One side of a tipping cooking head hangs in this upright, and the head's pivot axis is the datum. The upright stands on a foot plate 150 mm long, whose top is 315 mm below the axis. Two ribs meet its inner face 35 mm either side of the centre.

A bearing hub of 80 mm diameter sits against the inner face, with a 44 mm spigot that enters 4 mm and four M5 threads on a 62 mm circle. A 64 mm cap lies flat on the outer face, held by three M4 screws on a 54 mm circle. The axis carries about 160 N down and at most 200 N fore and aft. Water and hot oil splash it. Make 600 a year.

The load is small: 200 N at 315 mm puts 63 N m into the base, only 3.4 MPa in a plate 5 mm thick and 150 mm wide. The fastenings set the thickness.

The cap covers part of the hub's screw circle, so those screws must lie flush. Their countersinks go about 3 mm deep, and a 5 mm plate leaves 2 mm below them. The same 5 mm gives the cap's M4 holes seven turns of thread, so the screws need no nuts.

The outline follows the hub's 80 mm circle at the top and widens to the foot's 150 mm. It is laser-cut from 304 with no bends. The centre hole is 44.2 mm, so the spigot locates the hub. The countersinks and the M4 threads are made afterwards in a jig.

CAD program (CadQuery, mm):

```python
"""Bracket left; origin on the pivot axis at the inner face, y up, z outward."""

from math import cos, radians, sin
import cadquery as cq

PAN_Z = 800
EDGE_BREAK = 0.2  # brushed off the cut edges of large sheet that a hand meets
PIVOT_Z = 1120
HUB_D = 80
PLATE_T = 5
HUB_BOLTS = 62
HUB_PILOT = 44
STAND_L = 150
STAND_Z = PAN_Z + PLATE_T
CAP_BOLTS = 54


def polar(radius, angle):
    return radius * cos(radians(angle)), radius * sin(radians(angle))


drop, r = PIVOT_Z - STAND_Z, HUB_D / 2

bracket = (
    cq.Workplane("XY")
    .moveTo(-STAND_L / 2, -drop)
    .lineTo(STAND_L / 2, -drop)
    .lineTo(*polar(r, 6))
    .threePointArc((0, r), polar(r, 174))
    .close()
    .extrude(PLATE_T)
    .faces("|Z")
    .edges()
    .chamfer(EDGE_BREAK)
)

bracket = (
    bracket.faces(">Z")
    .workplane(origin=(0, 0, PLATE_T))
    .tag("outer")
    .hole(HUB_PILOT + 0.2)
    .workplaneFromTagged("outer")
    .polarArray(CAP_BOLTS / 2, 90, 360, 3)
    .hole(4)  # M4
    .workplaneFromTagged("outer")
    .polarArray(HUB_BOLTS / 2, 45, 360, 4)
    .cskHole(5.5, 11.4, 90)
)

result = bracket
```
